An action camera of 120 g rides on this piece, which turns with a gimbal's tilt motor. Sizes start at the rotor's face, on the tilt axis. The rotor has three M2 threads on an 8 mm radius and a 7 mm bore for a 1 mm lead. A bush, 8 mm outside and 7 mm inside, lines each hole in this piece that the lead passes. The camera reaches from 4 to 63 mm along the axis and is centred on it, 41 mm high and 21 mm deep. A U-shaped bar wraps its front, with M2.5 threads pointing back, 37.5 mm out and 23.3 mm above and below the axis. Behind the camera sits a sensor board with two M2 screws, 10.2 and 31.8 mm out and 4 mm to either side of the middle; the lead ends there. A tab on the fixed housing, 0.5 mm behind the rotor's face at about 16 mm radius, is there to limit the turn. Expect a 20 N knock from the front at the bar, and 3,000 pieces a year.

The sensor has to feel exactly what the camera feels, so both sit on opposite sides of one stiff plate. The piece is an elbow, die-cast in A380, with its holes drilled and tapped in a jig. The dies open at 45°, which forms the disc and the plate without slides.

The disc is 4 mm thick, which puts the camera at its place on the axis. The plate is 3 mm thick, 30 mm wide and only 42 mm long. That is enough to reach the bar, and more would add mass to the tilt axis. A cross bar 9 mm wide at its end carries the two 2.7 mm holes for the clamp's screws.

The knock bends the plate where it leaves the disc: 20 × 33.5 / 39 mm³ = 17 MPa.

Two pads lift the sensor board by 1 mm. A channel inside the elbow takes the lead to an 8 mm hole under the board. A lug 2 mm high beside the disc meets the housing's tab.

The model, in FreeCAD:

```python
"""Camera holder. An elbow: a disc for the tilt rotor and a plate behind the camera.

The rotor's face is z = 0, on the tilt axis; the camera lies toward -z, with its front toward -y and its height along x.
"""

import math
import FreeCAD as App
import Part
from FreeCAD import Vector

SIDES = (1, -1)
DRAFT = 1
ROTOR_SCREW_R = 8
STOP_LUG = (3, 2, 14.2)
SERVO_BORE = 7
DISC = 4
DISC_D = 28
CHANNEL = (4.2, 2.2)
BUSH = (SERVO_BORE + 1, SERVO_BORE, DISC - CHANNEL[1])  # lines each hole that the leads pass: outside, bore, length
CAMERA = (59, 21, 41)  # seat of a full-size action camera: width, depth, height
HOLDER_PLATE, HOLDER_HALF, HOLDER_EAR = 3, 15, 9  # a plate behind the camera, and a cross bar at its end
CLAMP_LEG = 5
CAMERA_AT = -DISC - CAMERA[0] / 2
CLAMP_AT, CLAMP_PITCH = CAMERA_AT - 4, CAMERA[2] + 0.6 + CLAMP_LEG  # near the middle of the camera, beside its lens
HOLDER_LENGTH = HOLDER_EAR / 2 - CLAMP_AT
THUMB = (2.5, 8, 4, 12, 6, 4)  # thread and its length, shoulder and its length, head and its height
SENSOR_AT = (0, -21)
SENSOR_SCREWS, SENSOR_PAD = [(4, 10.8), (-4, -10.8)], 1


def slope(degrees):
    return math.tan(math.radians(degrees))


def polar(r, degrees):
    return r * math.cos(math.radians(degrees)), r * math.sin(math.radians(degrees))


def three(r, start):
    return [polar(r, start + 120 * k) for k in range(3)]


def oblong(x0, x1, y0, y1, z):
    return Part.makePolygon([Vector(x0, y0, z), Vector(x1, y0, z), Vector(x1, y1, z), Vector(x0, y1, z), Vector(x0, y0, z)])


def block(x0, x1, y0, y1, z0, z1):
    return Part.makeBox(x1 - x0, y1 - y0, z1 - z0, Vector(x0, y0, z0))


def peg(x, y, z0, z1, d, draft=0.0):
    """A round post, d across at z0, that widens toward z1 by the draft."""
    base, way, height = Vector(x, y, z0), Vector(0, 0, z1 - z0), abs(z1 - z0)
    if draft:
        return Part.makeCone(d / 2, d / 2 + height * slope(draft), height, base, way)
    return Part.makeCylinder(d / 2, height, base, way)


def countersunk(x, y, z, way):
    """Seat for an ISO 10642 M2 screw whose head lies at z and whose shank points that way."""
    axis = Vector(0, 0, way)
    head = Part.makeCylinder(2.3, 1, Vector(x, y, z - way), axis)
    cone = Part.makeCone(2.3, 1.1, 1.2, Vector(x, y, z), axis)
    shank = Part.makeCylinder(1.1, 3.3, Vector(x, y, z + way * 1.2), axis)
    return head.multiFuse([cone, shank])


SLANT = App.Placement(Vector(0, 0, 0), App.Rotation(Vector(1, 0, 0), -45))  # the dies open square to this


def tapered(x0, x1, draft=1.5, ends=(-100, 100)):
    wires = []
    for z in (-45, 50):
        inset = z * slope(draft)
        wires.append(oblong(x0 + inset, x1 - inset, ends[0] + inset, ends[1] - inset, z))
    return Part.makeLoft(wires, True, True).transformed(SLANT.toMatrix())


def stop_lug(x, y, length):
    """It stands on an elbow's outer face from that y, and leans the way in which the die opens."""
    width, height, _ = STOP_LUG
    wires = [oblong(x - width / 2, x + width / 2, y + 1.06 * z, y + length + 0.94 * z, z) for z in (-0.5, height)]
    return Part.makeLoft(wires, True, True)


def rotor_holes():
    return [countersunk(x, y, -DISC, 1) for x, y in three(ROTOR_SCREW_R, 270)] + [peg(0, 0, 1, -DISC - 1, BUSH[0])]


HOLDER_BACK = CAMERA[1] / 2 + HOLDER_PLATE
HOLDER_FACE = App.Placement(Vector(0, HOLDER_BACK, 0), App.Rotation(Vector(0, 1, 1), 180))  # the plate's back; its y is the holder's z
THUMB_HOLES = [(s * CLAMP_PITCH / 2, CLAMP_AT) for s in SIDES]
SENSOR_HOLES = [(SENSOR_AT[0] + x, SENSOR_AT[1] + y) for x, y in SENSOR_SCREWS]
SENSOR_LEAD = (SENSOR_AT[0], SENSOR_AT[1] + 4.5)
HOLDER_LUG = (13.2, 8.2)


def holder_channel(depth):
    channel = block(-5, 5, -8, HOLDER_BACK - depth, -50, -depth)
    return channel.common(tapered(-1.8, 1.8, DRAFT, (0, (HOLDER_BACK - SENSOR_LEAD[1]) / math.sqrt(2))))


def rounded(shape, y, z, radius):
    """The shape with its edge along x at that y and z rounded."""
    edges = [e for e in shape.Edges if (e.CenterOfMass - Vector(0, y, z)).Length < 0.01]
    return shape.makeFillet(radius, edges)


def holder_casting():
    front = CAMERA[1] / 2
    corners = [(0, 0), (0, -DISC), (front, -DISC), (front, -HOLDER_LENGTH), (HOLDER_BACK, -HOLDER_LENGTH), (HOLDER_BACK, 0), (0, 0)]
    elbow = Part.Face(Part.makePolygon([Vector(-30, y, z) for y, z in corners])).extrude(Vector(60, 0, 0))
    elbow = rounded(elbow, front, -DISC, 0.8)
    elbow = rounded(elbow, HOLDER_BACK, 0, 2)
    holder = elbow.common(tapered(-HOLDER_HALF, HOLDER_HALF))

    bar = block(-30, 30, front, HOLDER_BACK, -HOLDER_LENGTH, HOLDER_EAR - HOLDER_LENGTH)
    bar = bar.common(tapered(-CLAMP_PITCH / 2 - 2.8, CLAMP_PITCH / 2 + 2.8))
    holder = holder.fuse(bar).removeSplitter()

    holder = holder.multiFuse([peg(0, 0, 0, -DISC, DISC_D), stop_lug(*HOLDER_LUG, 3)]).removeSplitter()
    pads = [peg(x, y, SENSOR_PAD, 0, 4.4, 50).transformed(HOLDER_FACE.toMatrix()) for x, y in SENSOR_HOLES]
    holder = holder.multiFuse(pads).removeSplitter()
    return holder.cut(holder_channel(1.4)).removeSplitter()


holder = holder_casting()
for hole in rotor_holes():
    holder = holder.cut(hole)
holes = [(*p, THUMB[0] + 0.2) for p in THUMB_HOLES] + [(*p, 2) for p in SENSOR_HOLES] + [(*SENSOR_LEAD, BUSH[0])]
for x, y, d in holes:
    holder = holder.cut(peg(x, y, 2, -HOLDER_PLATE - 0.5, d).transformed(HOLDER_FACE.toMatrix()))

result = holder.removeSplitter()
Part.show(result)
```
